We need a small block that carries the free end of a worm's shaft and stops the worm's forward push. Two more of the same hold a toy's motor by its face.

Origin: the middle of a fixed cross axle along Z, 4.7 mm across with 1.82 mm arms. The worm's shaft, 4.7 across, turns in the block along X at Y = 8. The worm's end face, 7.3 across, starts at X = 4.1 and pushes with up to 66 N at stall; it is greased. The worm wheel turns about Z at X = 8, Y = 0: tip 9.6 across, teeth 4.4 wide about Z = 0, hubs 7 across beside them. Wheel and block may each float 0.2 along Z. Beams stand at Z = ±4.1.

At the motor, a snap pin takes the shaft's place: 4.7 across, collar 5.9 and 0.7 deep, lips 5.6. We need 90,000 a year.

The block must reach round a wheel whose tips come within 3.2 mm of its own axle's centre, and still resist 66 N at a height of 8 mm.

I mould it in acetal, which slides well against a greased worm. The mould's halves form the cross hole; two slides form the pin hole, the waist and a 4 × 1 mm slit.

Two flanges, 7.4 across and 1.2 thick, sit at the ends. The 5.4 mm between them passes the 4.4 mm teeth with 0.5 a side, more than the combined float of 0.4. The waist has flats 5.7 apart, which leaves the tips 0.35 mm.

Above the waist, the flanges and a 2.4 mm web carry the push. The lever there is 4.9 mm and the section modulus about 17 mm³: 66 × 4.9/17 = 19 MPa, well under acetal's yield.

The upper hole is 4.9 mm, so the shaft runs free. Its counterbores, 6.2 × 0.8, take the pin's collar and lips.

CAD program (CadQuery, mm):

```python
"""Cross block. Cross hole along Z; one pitch up, a pin hole along X."""

from math import radians, sqrt, tan
import cadquery as cq

PITCH = 8
BEAM_W = 7.4
BEAM_T = 7.8
HOLE = 4.9  # pin hole of the system
CBORE, CBORE_DEPTH = 6.2, 0.8
CROSS, CROSS_ARM = 4.8, 1.8  # cross hole of the system
CROSS_LAND = 3.6
LEAD_IN = 0.3
DRAFT, POCKET_DRAFT = 0.55, 2
GAP = 0.1  # between moulded faces that lie together
HALF = BEAM_T / 2
SEAT = HALF - CBORE_DEPTH  # floor of a counterbore
SLOPE = tan(radians(DRAFT))
FLANGE_T = 1.2
BLOCK_WAIST, BLOCK_WEB, BLOCK_SLIT = 6.2, 2.4, (4, 1)
BLOCK_FLATS = 5.7  # two flats on the waist clear the tips of a small gear one pitch away


def pin_hole():
    """A pin hole along X with its two counterbores, drafted toward both mouths."""
    mouth, rim = HOLE / 2 + SEAT * SLOPE, CBORE / 2 - CBORE_DEPTH * tan(radians(POCKET_DRAFT))
    return (
        cq.Workplane("XY", origin=(0, PITCH, 0))
        .polyline([(-HALF, 0), (-HALF, CBORE / 2), (-SEAT, rim), (-SEAT, mouth), (0, HOLE / 2), (SEAT, mouth), (SEAT, rim), (HALF, CBORE / 2), (HALF, 0)])
        .close()
        .revolve(360, (0, 0, 0), (1, 0, 0))
    )


def cross_hole():
    """A cross hole along Z: parallel over the land that grips, then drafted up to mouths with a lead-in."""
    half, land = CROSS_ARM / 2, CROSS_LAND / 2
    mouth = half + SLOPE * (HALF - land)
    tip = CROSS / 2 + SLOPE * HALF
    profile = [(-mouth, -HALF), (mouth, -HALF), (half, -land), (half, land), (mouth, HALF), (-mouth, HALF), (-half, land), (-half, -land)]
    arms = (
        cq.Workplane("XZ").polyline(profile).close().extrude(CROSS, both=True)
        .union(cq.Workplane("YZ").polyline(profile).close().extrude(CROSS, both=True))
    )
    tips = (
        cq.Workplane("XZ")
        .polyline([(0, -HALF), (tip, -HALF), (CROSS / 2, 0), (tip, HALF), (0, HALF)])
        .close()
        .revolve(360, (0, 0, 0), (0, 1, 0))
    )
    lead_in = (
        cq.Workplane("XZ")
        .polyline([(0, HALF - LEAD_IN), (CROSS_ARM / sqrt(2), HALF - LEAD_IN), (CROSS_ARM / sqrt(2) + 2 * LEAD_IN, HALF), (0, HALF)])
        .close()
        .revolve(360, (0, 0, 0), (0, 1, 0))
    )
    return arms.intersect(tips).union(lead_in).union(lead_in.mirror("XY"))


def ring():
    """The sleeve round a single pin hole, along X, drafted from its middle."""
    end = BEAM_W / 2 - SLOPE * HALF
    return (
        cq.Workplane("XY", origin=(0, PITCH, 0))
        .polyline([(-HALF, 0), (-HALF, end), (0, BEAM_W / 2), (HALF, end), (HALF, 0)])
        .close()
        .revolve(360, (0, 0, 0), (1, 0, 0))
    )


flange_length = PITCH - HOLE / 4
flange = (
    cq.Workplane("XY", origin=(0, 0, HALF - FLANGE_T))
    .circle(BEAM_W / 2)
    .extrude(FLANGE_T)
    .moveTo(0, flange_length / 2)
    .rect(BLOCK_WAIST, flange_length)
    .extrude(FLANGE_T)
)
block = (
    cq.Workplane("XY")
    .circle(BLOCK_WAIST / 2)
    .extrude(HALF, both=True)
    .intersect(cq.Workplane("XY").box(BLOCK_FLATS, BLOCK_WAIST + GAP, BEAM_T))
    .union(flange)
    .union(flange.mirror("XY"))
    .union(cq.Workplane("XY").box(BLOCK_WEB, PITCH, BEAM_T, centered=(True, False, True)))
    .union(ring())
    .cut(pin_hole())
    .cut(cross_hole())
    .cut(cq.Workplane("XY").box(PITCH, BLOCK_SLIT[1], BLOCK_SLIT[0]))
)

result = block
```
